Chips and coolant must not reach the wedge drive of a two-jaw chuck through its centre. This cover closes the front and still lets 65 mm bar through.

Depths from the chuck's face:

- Body: recess 113 across, 10 deep, four M6 threads on a 97 circle, 60° to either side of each jaw's centreline and so clear of the jaws; then an 86 throat to 18.5. The jaws' ways, 43 wide, cut through both.
- Jaws: necks 43 wide come in to radius 48.25. Behind them ribs have their front faces at depth 19; their inner ends move between radii 44.5 and 40.25.
- Plunger: 80 bore, its front edge moving between depths 29 and 49. A nut inside it starts at depth 54.
- A plug screws in flush: M78 x 1.5, 13 long, with a rim 82.8 across and 3 thick.

It bears no working load. It comes off whenever the chuck is mounted. 600 are made a year.

With no working load, C45 hollow bar will do: turned, threaded, milled round the aprons and blackened.

The main guard is a sleeve, 79.5 outside and 75 inside, so its wall is 2.25. It ends at depth 53, 1 mm ahead of the nut, and still overlaps the plunger by 4 when the plunger is drawn back.

Two aprons 42.5 wide fill the ways behind the flange. They end at depth 18.75, about 0.27 ahead of the ribs. They reach radius 46, so they lap the ribs by 1.5 with the jaws open and 5.75 shut. The flange is cut to the same 92 across flats, which leaves 2.25 to the necks.

The plug's thread runs deeper than the 10 mm flange. A hub 82 across backs it there and leaves 1.9 of wall over the thread relief. Four M6 heads sink into counterbores.

The part in OpenSCAD (millimetres):

```openscad
// Cover.

$fn = 192;

EDGE = 0.5;  // small chamfers
HOLE_ANGLES = [60, 120, 240, 300];  // cover screws, from the jaws' line (X)
WAY_W = 43;
RIB_FRONT = -19;
COVER_D = 113;
COVER_T = 10;
COVER_FLATS = 92;
COVER_PLAY = 0.2;
COVER_CIRCLE = 97;
COVER_HOLE = 6.6;
COVER_CBORE = 11;
COVER_SEAT = 6.5;
THROUGH_D = 75;
SLEEVE_D = 79.5;
SLEEVE_END = -53;
// aprons lap over the jaws' inner ends and keep chips out
HUB_D = 82;
APRON_W = WAY_W - 0.5;
APRON_Z = RIB_FRONT + 0.25;
APRON_R = 5.5;
PLUG_D = 83;
PLUG_RIM = 3;
PLUG_PLAY = 0.1;
PLUG_L = 13;
PLUG_THREAD = 78;
PLUG_RELIEF = 2.5;

rim = (COVER_D - COVER_PLAY) / 2;
sleeve = SLEEVE_D / 2;
bore = THROUGH_D / 2;
seat = PLUG_D / 2;
thread = PLUG_THREAD / 2;
relief = -PLUG_L - EDGE;
eps = 0.01;

module hub() {
    translate([0, 0, APRON_Z])
        linear_extrude(-COVER_T - APRON_Z + eps)
            offset(r = -APRON_R) offset(delta = APRON_R) {
                circle(d = HUB_D);
                square([COVER_FLATS + 2 * eps, APRON_W], center = true);
            }
}

// flange and sleeve
module body() {
    rotate_extrude()
        polygon([
            [0, 0], [0, SLEEVE_END],
            [sleeve - EDGE, SLEEVE_END], [sleeve, SLEEVE_END + EDGE],
            [sleeve, -COVER_T], [rim - EDGE, -COVER_T],
            [rim, EDGE - COVER_T], [rim, -EDGE], [rim - EDGE, 0]
        ]);
}

// the plug's seat and thread, and the through hole
module plug_bore() {
    rotate_extrude()
        polygon([
            [0, eps], [0, SLEEVE_END - eps],
            [bore + EDGE + eps, SLEEVE_END - eps], [bore, SLEEVE_END + EDGE],
            [bore, relief - PLUG_RELIEF],
            [thread + PLUG_PLAY, relief - PLUG_RELIEF],
            [thread + PLUG_PLAY, relief], [thread, relief],
            [thread, -PLUG_RIM], [seat, -PLUG_RIM], [seat, eps]
        ]);
}

module counterbored_hole() {
    translate([0, 0, -COVER_T - eps])
        cylinder(d = COVER_HOLE, h = COVER_T + 2 * eps);
    translate([0, 0, -COVER_SEAT])
        cylinder(d = COVER_CBORE, h = COVER_SEAT + eps);
}

difference() {
    intersection() {
        union() {
            hub();
            body();
        }
        // flats for the jaws
        translate([-COVER_FLATS / 2, -COVER_D / 2, SLEEVE_END - eps])
            cube([COVER_FLATS, COVER_D, -SLEEVE_END + 2 * eps]);
    }
    plug_bore();
    for (a = HOLE_ANGLES)
        rotate([0, 0, a])
            translate([COVER_CIRCLE / 2, 0, 0])
                counterbored_hole();
}
```
